At the outer end of a drone's spray boom, a tube 16 mm outside and 14 mm inside, this part closes the tube and carries the nozzle. Along the boom from the nozzle's vertical axis, the tube ends 8 mm inboard and has a hole for an M3 screw in its underside 17 mm inboard; the nozzle's fitting has a flat-topped neck 8 mm across that seats 9 mm below the boom's axis and is drawn up by an M4 × 25 screw from above, which needs about 7 mm of thread in it. The nozzle weighs about 65 g and sees 10 g in a hard landing, people brush past the end when the boom is folded, spray wets it daily, and the yearly need is 400.

Landing loads are only about 6 N; the screw's clamping force is what counts. It would crush a 1 mm tube wall, so the nozzle clamps through solid metal beyond the tube's end. Nearly every surface is round, so the part is turned from 6061 bar, with cross holes and seats milled.

- **Plug:** 13.8 mm across and 18 mm long, with a tapped M3 cross hole that fixes it lengthwise and sets the nozzle upright.
- **Collar:** 20 mm across, butting on the tube. Two 8.2 mm spot faces lie 9 mm either side of the axis. The lower one takes the 8 mm neck. With 18 mm between them, the 25 mm screw has 7 mm left for its thread.
- **Nose:** 17 mm across, ending in a 6 mm radius, so the end has no sharp edge to catch a sleeve.

The part in build123d (millimetres):

```python
"""Boom tip. It plugs the boom, which runs along z. The nozzle's screw clamps through solid metal, between two spot faces at z = 0."""

from build123d import *

M3 = 3
M4_CLOSE = 4.2
LEAD_IN = 0.4
SPIGOT_D = 13.8
NOZZLE_S, BOOM_END, BOOM_TIP_END = 378, 370, 400  # along the boom, from the pivot
BOOM_TIP_D, BOOM_TIP_NOSE_D, BOOM_TIP_COLLAR, BOOM_TIP_DOME = 20, 17, 18, 6
BOOM_TIP_SPIGOT, BOOM_TIP_SCREW, BOOM_TIP_FLAT, BOOM_TIP_FLAT_D = 18, 9, 9, 8.2
LOW = (Align.CENTER, Align.CENTER, Align.MIN)
CUT = Mode.SUBTRACT
RIGHT = Rot(0, 90, 0)
LEFT = Rot(0, -90, 0)


def half_section(*points):
    """The closed outline through (radius, z) points, to be revolved about z."""
    with BuildSketch(Plane.XZ) as section:
        with BuildLine():
            Polyline(*points, close=True)
        make_face()
    return section.sketch


TIP_SHOULDER, TIP_NOSE = BOOM_END - NOZZLE_S, BOOM_TIP_END - NOZZLE_S
TIP_ROOT = TIP_SHOULDER - BOOM_TIP_SPIGOT
BOOM_TIP_OUTSIDE = [(BOOM_TIP_NOSE_D / 2, TIP_NOSE - BOOM_TIP_DOME), (BOOM_TIP_NOSE_D / 2, TIP_SHOULDER + BOOM_TIP_COLLAR + 1.5), (BOOM_TIP_D / 2, TIP_SHOULDER + BOOM_TIP_COLLAR)]
BOOM_TIP_PLUG = [(SPIGOT_D / 2 - 2 * LEAD_IN, TIP_ROOT), (SPIGOT_D / 2, TIP_ROOT + 2 * LEAD_IN), (SPIGOT_D / 2, TIP_SHOULDER), (BOOM_TIP_D / 2 - LEAD_IN, TIP_SHOULDER), (BOOM_TIP_D / 2, TIP_SHOULDER + LEAD_IN)]

with BuildPart() as tip:
    revolve(half_section((0, TIP_NOSE), (BOOM_TIP_NOSE_D / 2, TIP_NOSE), *BOOM_TIP_OUTSIDE[1:], *BOOM_TIP_PLUG[::-1], (0, TIP_ROOT)), Axis.Z)
    fillet(tip.faces().sort_by(Axis.Z)[-1].edges(), BOOM_TIP_DOME)
    Cylinder(M4_CLOSE / 2, 2 * BOOM_TIP_D, rotation=(0, 90, 0), mode=CUT)
    with Locations(Pos(BOOM_TIP_FLAT, 0, 0) * RIGHT, Pos(-BOOM_TIP_FLAT, 0, 0) * LEFT):
        Cylinder(BOOM_TIP_FLAT_D / 2, BOOM_TIP_D, align=LOW, mode=CUT)
    with Locations(Pos(0, 0, TIP_SHOULDER - BOOM_TIP_SCREW) * RIGHT):
        Cylinder(M3 / 2, 2 * SPIGOT_D, mode=CUT)

result = tip.part
```
